This cover closes the service opening in the front right corner, seen from in front, of a vehicle's tower and shows its running light. Datum: floor, centreline, and the tower's front face.

- Tower: side face 275 mm out, corner radius 55 mm, top 1,280 mm up. Above 970 mm its front leans back 10 degrees, and a console there stays free.
- Service opening, front: 105 to 215 mm out, 345 to 895 mm up.
- Front panel beside it: edge 54.5 mm out at 328 mm up, 83.5 mm out at 883 mm up.
- Side trim: starts 188.5 mm back.
- M4 threads, front (out, up): 171, 200; 82, 313; 95, 870; 178, 938.
- M4 threads, side (back, up): 64, 200; 173, 200; 173, 722; 64, 939; 121, 1262; 173, 1262.
- Red lens, 68 x 594 mm and 3 mm thick, behind the side: centre 114 mm back, 638 mm up. The tower has an opening of 72 x 598 mm for it. The light must read as a direction sign from afar.
- 80 a year.

The opening lies on the front and the lamp on the side, so one sheet wraps the corner and covers both. It is 1.5 mm DC01, rolled to 55 mm inside so that it lies on the tower, and powder coated white.

It reaches from 181 to 1,280 mm up. Its front edge follows the neighbouring panel with a 0.5 mm gap. Above 966 mm the front is cut away, level for the first 45 mm back and then along a slanting line. That leaves the console free, and only the side goes on to the top. The front edge's corners, and the one where the slanting line starts, are rounded at 15 mm.

The light shows through a slot of 224 x 40 mm with two chevrons above that point to the front and two below that point to the rear, all cut by the same laser. Chevrons that point up and down, away from the slot, would give no direction of travel. Each is 54 mm high and 40 mm long, so 14 mm of sheet remains on each side for bonding the lens. Their middles lie 155 and 225 mm from the lamp's centre, which leaves 16 mm of sheet between them and before the slot. Three at each end would take 162 of the 185 mm from the slot to the lens's end, and leave only 23 mm for three such webs and the bond.

Lit as one, the light bar behind them would show both directions at once. Its designer is therefore asked for a bar whose two halves, 297 mm each, switch separately, and the designer of the board that feeds it for a second lamp output. The upper half is lit in forward travel, the lower in reverse and both in a turn on the spot, so that the vehicle never drives dark. Ten holes of 5.5 mm give the M4 screws room for the scatter of two rolled sheets. The shell comes off whole for service.

CAD program (FreeCAD, mm):

```python
"""Right shell. A white corner shell; the side lamp shines through its slot and chevrons.

x runs out from the centreline, y back and z up from the floor; the tower's front face lies at y = -500.
"""

import FreeCAD as App
import Part
from FreeCAD import Vector
from math import sqrt

LOOSE = {4: 5.5, 5: 7.0}  # takes up the scatter of rolled covers and welded frames
HALF_W, HALF_L, CORNER = 275, 500, 55
SKIN = 1.5
HEIGHT = 1280
EDGE_BREAK = 0.2  # on cut edges that a hand meets; a sheet too large to tumble is brushed as a flat blank
SHELL_LOW, SHELL_HIGH, SHELL_BACK = 181, 966, -312
SHELL_EDGE = [(168, SHELL_LOW), (55, 328), (84, 883), (188, SHELL_HIGH)]
SHELL_RAKE, SHELL_ROUND = [(-455, SHELL_HIGH), (-392, HEIGHT)], 15
SHELL_SIDE_SCREWS = [(-436, 200), (-327, 200), (-327, 722), (-436, 939), (-327, 1262)]
SHELL_HOOD_SCREWS = [(-379, 1262)]
SHELL_FRONT_SCREWS = [(171, 200), (82, 313), (95, 870), (178, 938)]
LAMP_Y, LAMP_Z, LAMP_SLOT = -386, 638, (224, 40)
CHEVRON_MIDS, CHEVRON_W, CHEVRON_H, CHEVRON_BAR = (155, 225), 54, 40, 9  # the upper ones point to the front, the lower ones to the rear


def prism(points, way):
    """A closed outline, extruded."""
    return Part.Face(Part.makePolygon(points + points[:1])).extrude(way)


def edges_at(shape, middles):
    """The edges that have their middles at these points."""
    return [e for e in shape.Edges if any((e.CenterOfMass - m).Length < 0.01 for m in middles)]


def bend(x, y, radius):
    """The rounded corner between the front face at y and the side face at x."""
    cx, cy, d = x - radius, y + radius, radius / sqrt(2)
    return Part.Arc(Vector(cx, y, SHELL_LOW), Vector(cx + d, cy - d, SHELL_LOW), Vector(x, cy, SHELL_LOW)).toShape()


def hole(seat, way, diameter, depth=5):
    """A plain hole, reaching depth to both sides of its seat."""
    return Part.makeCylinder(diameter / 2, 2 * depth, seat - way * depth, way)


def break_edges(sheet, thickness, width):
    """Breaks the cut edges on both faces of the sheet, except round holes."""
    cx, cy = HALF_W - CORNER, CORNER - HALF_L
    sharp = []
    for e in sheet.Edges:
        middle = e.CenterOfMass
        # the bend runs smoothly into the flats along these lines
        smooth = abs(middle.x - cx) < 0.01 or abs(middle.y - cy) < 0.01
        if e.Length > 2 * thickness and not e.isClosed() and not smooth:
            sharp.append(e)
    return sheet.makeChamfer(width, sharp)


side, front = HALF_W + SKIN, -HALF_L - SKIN
half, notch = CHEVRON_W / 2, CHEVRON_BAR * CHEVRON_H / (CHEVRON_W / 2)
chevron = [(0, 0), (-half, -CHEVRON_H), (CHEVRON_BAR - half, -CHEVRON_H), (0, -notch), (half - CHEVRON_BAR, -CHEVRON_H), (half, -CHEVRON_H)]

# bent sheet
outer, inner = bend(side, front, CORNER + SKIN), bend(HALF_W, -HALF_L, CORNER)
cx, cy = HALF_W - CORNER, CORNER - HALF_L
section = Part.Wire([
    Part.makeLine(Vector(0, front, SHELL_LOW), Vector(cx, front, SHELL_LOW)),
    outer,
    Part.makeLine(Vector(side, cy, SHELL_LOW), Vector(side, SHELL_BACK, SHELL_LOW)),
    Part.makeLine(Vector(side, SHELL_BACK, SHELL_LOW), Vector(HALF_W, SHELL_BACK, SHELL_LOW)),
    Part.makeLine(Vector(HALF_W, SHELL_BACK, SHELL_LOW), Vector(HALF_W, cy, SHELL_LOW)),
    inner,
    Part.makeLine(Vector(cx, -HALF_L, SHELL_LOW), Vector(0, -HALF_L, SHELL_LOW)),
    Part.makeLine(Vector(0, -HALF_L, SHELL_LOW), Vector(0, front, SHELL_LOW)),
])
shell = Part.Face(section).extrude(Vector(0, 0, HEIGHT - SHELL_LOW))

# raked top
rake = prism([Vector(0, y, z) for y, z in [(front, SHELL_HIGH), *SHELL_RAKE, (front, HEIGHT)]], Vector(side, 0, 0))
rake = rake.makeFillet(SHELL_ROUND, edges_at(rake, [Vector(side / 2, *SHELL_RAKE[0])]))
shell = shell.cut(rake)

# front edge
shell = shell.cut(prism([Vector(x, -HALF_L, z) for x, z in [(0, SHELL_LOW), *SHELL_EDGE, (0, SHELL_HIGH)]], Vector(0, -SKIN, 0)))
shell = shell.removeSplitter()
shell = shell.makeFillet(SHELL_ROUND, edges_at(shell, [Vector(x, front + SKIN / 2, z) for x, z in SHELL_EDGE]))

# lamp slot and chevrons
r = LAMP_SLOT[1] / 2
reach = LAMP_SLOT[0] / 2 - r
a, b = Vector(HALF_W, LAMP_Y - r, LAMP_Z - reach), Vector(HALF_W, LAMP_Y + r, LAMP_Z - reach)
c, d = Vector(HALF_W, LAMP_Y + r, LAMP_Z + reach), Vector(HALF_W, LAMP_Y - r, LAMP_Z + reach)
slot = Part.Wire([
    Part.Arc(a, Vector(HALF_W, LAMP_Y, LAMP_Z - reach - r), b).toShape(),
    Part.makeLine(b, c),
    Part.Arc(c, Vector(HALF_W, LAMP_Y, LAMP_Z + reach + r), d).toShape(),
    Part.makeLine(d, a),
])
cuts = [Part.Face(slot).extrude(Vector(SKIN, 0, 0))]
for turn in (1, -1):
    for middle in CHEVRON_MIDS:
        points = [Vector(HALF_W, LAMP_Y + turn * (-v - CHEVRON_H / 2), LAMP_Z + turn * (u + middle)) for u, v in chevron]
        cuts.append(prism(points, Vector(SKIN, 0, 0)))

# screw holes
cuts += [hole(Vector(side, y, z), Vector(1, 0, 0), LOOSE[4]) for y, z in SHELL_SIDE_SCREWS + SHELL_HOOD_SCREWS]
cuts += [hole(Vector(x, front, z), Vector(0, -1, 0), LOOSE[4]) for x, z in SHELL_FRONT_SCREWS]
shell = shell.cut(cuts)

shell = break_edges(shell, SKIN, EDGE_BREAK)

result = shell
Part.show(result)
```
